A 75 g computer lies on a 3 mm plywood shelf in a drone. Two screws hold its inboard edge; the outboard edge is out of a screwdriver's reach. Two small holders must keep that edge down, and the computer must slide under them sideways when it is fitted or removed.

Datum: the bottom outer edge of the computer's flange, x outboard.

- The flange is 1.5 mm thick and flat on the shelf.
- At each holder only an 8 mm length of the flange is free; next to it the case rises 16 mm.
- The shelf goes on to x 8 and can be slotted.
- At 3.5 g the two holders together see under 2 N.

The holders stay on the shelf for good. 60 a year.

The load is tiny, so fit and a safe hold on the shelf decide the shape. I make a small hook in powder-printed PA12, 6 mm wide to suit the 8 mm of free flange.

Its roof lies 1.8 mm above the shelf, 0.3 over the flange. Powder printing holds about ±0.2 mm, so with its roof at 1.6 mm a clip could come out 0.1 too low for the flange to enter. At 1.8 mm the gap is 0.1 to 0.5, so the computer slides in, and its two screws keep it from rattling much. The lip reaches 1.8 mm over the flange and is 1.8 mm thick. A 0.5 mm bevel on its lower edge leads the flange in.

The back runs from x 0.1 to 3.5, which stops the computer's slide and leaves the shelf 4.5 mm of edge.

Under it a peg, 3 x 4 mm and 3 mm long, fills the thickness of the shelf. It sets position and direction, and takes the sideways push while the glue holds the clip down.

CAD program (build123d, mm):

```python
"""Computer clip."""

from functools import cache
from build123d import *

PLY = 3
CLIP_W, CLIP_BACK, CLIP_LIP, CLIP_LEDGE, CLIP_PEG = 6, 3.5, 1.8, 4, (3, 4)
LEAD_IN = 0.5
TOP = (Align.CENTER, Align.CENTER, Align.MAX)
COMPUTER_PEG = Pos(CLIP_BACK / 2, 0, 0)
FLANGE = 1.5


def edge_clip(rise, thick, peg):
    """Takes the edge of a plate that lies so far over the shelf; the origin is under that edge, and x points outboard."""
    roof = rise + thick + 0.3  # powder printing can take 0.2 of this gap
    ledge = [(0.1, rise), (LEAD_IN - CLIP_LEDGE, rise), (-CLIP_LEDGE, rise - LEAD_IN), (-CLIP_LEDGE, 0)] if rise else [(0.1, 0)]
    with BuildPart() as clip:
        with BuildSketch(Plane.XZ):
            Polygon((CLIP_BACK, 0), (CLIP_BACK, roof + CLIP_LIP), (-CLIP_LIP, roof + CLIP_LIP), (-CLIP_LIP, roof + LEAD_IN), (LEAD_IN - CLIP_LIP, roof), (0.1, roof), *ledge, align=None)
        extrude(amount=CLIP_W / 2, both=True)
        with Locations(peg):
            Box(*CLIP_PEG, PLY, align=TOP)
    return clip.part


@cache
def make_computer_clip():
    return edge_clip(0, FLANGE, COMPUTER_PEG)


result = make_computer_clip()
```
